This panel closes the right side of a refrigerant cart's cabinet, keeps hands from live and hot parts, and comes off with a hand tool to reach the compressor. Given as depth forward of the rear wall / height above ground in mm, the side to be covered runs along a round frame rail, 284 high at its crown and 282.8 under the panel, which curves upward from depth 217, and past a hose pocket's end from 230/287 to 256/470, then by 170/957 and 112/984 to the rear edge at 0/984. Flanges behind it have M6 threads at 11.5/335, 535, 735 and 935 and at 213/392, 214/642 and 166/912; a snap-in mains inlet, body 27.2 wide × 31.2 high with barbs 1.2 mm behind its bezel, sits at 70/420, and an M4 earth stud is welded on inside at 85/365; 2,000 a year.

The panel is a flat blank of 1.21 mm DC01, cut by laser in one operation. It needs no folds, because the cabinet's flanges back it along front and rear. The thickness also suits the mains inlet, whose barbs catch 1.2 mm behind the bezel.

The outline follows the roof, the leaning front and the end of the hose pocket, so one sheet closes them all. The lower edge runs 1 mm above the rail, then rises 3 mm between depths 210 and 230, since the rail's bend has already climbed about 1.5 mm there.

Seven 6.6 mm holes take M6 screws, so the panel cannot be opened without a tool, and the 0.6 mm of play takes up small errors between the two flanges. The inlet's opening is 27.4 × 31.4 mm, 0.2 mm larger than its body each way.

CAD program (build123d, mm):

```python
"""Right panel."""

import math
from build123d import *

UP = (0, 0, 1)
RIGHT = (1, 0, 0)
CUT = Mode.SUBTRACT
SHEET = 1.21
PLATE = 3.04
CLEAR = {2.5: 2.7, 3: 3.4, 4: 4.5, 5: 5.5, 6: 6.6, 8: 9, 12: 12.5}
TUBE_D = 31.75
TUBE_R = TUBE_D / 2
RAIL_Z = 268
RAIL_FRONT = 312
LEAN = 10
DECK = RAIL_Z + TUBE_R
CROSS_WASHER = (18, 6.4, 1.6)  # large M6 washer: outside, bore and thickness; one also spaces each upright from the cabinet's front
SHIM_T = CROSS_WASHER[2]
CAB_TOP = 984
CAB_DEPTH = 229
ROOF_Y = 112
BROW_Z = 957
POCKET_Z = 470
SCREW_IN = 11.5
TOE_Y, TOE_RISE = 210, 3  # the front corners clear the rails' bends
FRONT_SETBACK = (TUBE_R + PLATE + SHIM_T) / math.cos(math.radians(LEAN))


def front_y(z):
    """The cabinet's leaning front, just behind the uprights."""
    return RAIL_FRONT - FRONT_SETBACK - (z - RAIL_Z) * math.tan(math.radians(LEAN))


SIDE_SCREWS_REAR = [(SCREW_IN, 335 + 200 * k) for k in range(4)]
SIDE_SCREWS_FRONT = [(213, 392), *((front_y(z) - SCREW_IN, z) for z in (642, 912))]
SIDE_SCREWS = SIDE_SCREWS_REAR + SIDE_SCREWS_FRONT
INLET_AT, INLET_CUT = (70, 420), (27.4, 31.4)  # IEC C14 with fuse drawer


def on(point, way=UP, across=None):
    """A place whose z points one way, and whose x points across."""
    return Plane(point, x_dir=across, z_dir=way).location


def block(xs, ys, zs, mode=Mode.ADD):
    with Locations((min(xs), min(ys), min(zs))):
        Box(*(abs(b - a) for a, b in (xs, ys, zs)), align=Align.MIN, mode=mode)


def span(size, middle=0):
    return middle - size / 2, middle + size / 2


def boss(d, length, *starts, way=UP, mode=Mode.ADD):
    with Locations(*(on(start, way) for start in starts or [(0, 0, 0)])):
        Cylinder(d / 2, length, align=(Align.CENTER, Align.CENTER, Align.MIN), mode=mode)


def drill(d, depth, *starts, way=UP):
    boss(d, depth, *starts, way=way, mode=CUT)


def outline(points, plane):
    """A closed sketch through corners (u, v) or (u, v, radius)."""
    with BuildSketch(plane) as section:
        Polygon(*(point[:2] for point in points), align=None)
        for u, v, radius in (point for point in points if len(point) == 3):
            fillet(section.vertices().sort_by_distance((u, v, 0))[0], radius)
    return section.sketch


def prism(points, plane, z0, z1, mode=Mode.ADD):
    extrude(outline(points, plane.offset(min(z0, z1))), abs(z1 - z0), dir=plane.z_dir, mode=mode)


def side_blank():
    prism([(0, DECK), (TOE_Y, DECK), (CAB_DEPTH + SHEET, DECK + TOE_RISE), (front_y(POCKET_Z), POCKET_Z), (front_y(BROW_Z), BROW_Z),
           (ROOF_Y, CAB_TOP), (0, CAB_TOP)], Plane.YZ, 0, SHEET)
    drill(CLEAR[6], SHEET, *((0, y, z) for y, z in SIDE_SCREWS), way=RIGHT)


with BuildPart() as panel:
    side_blank()
    block((0, SHEET), *map(span, INLET_CUT, INLET_AT), CUT)

result = panel.part
```
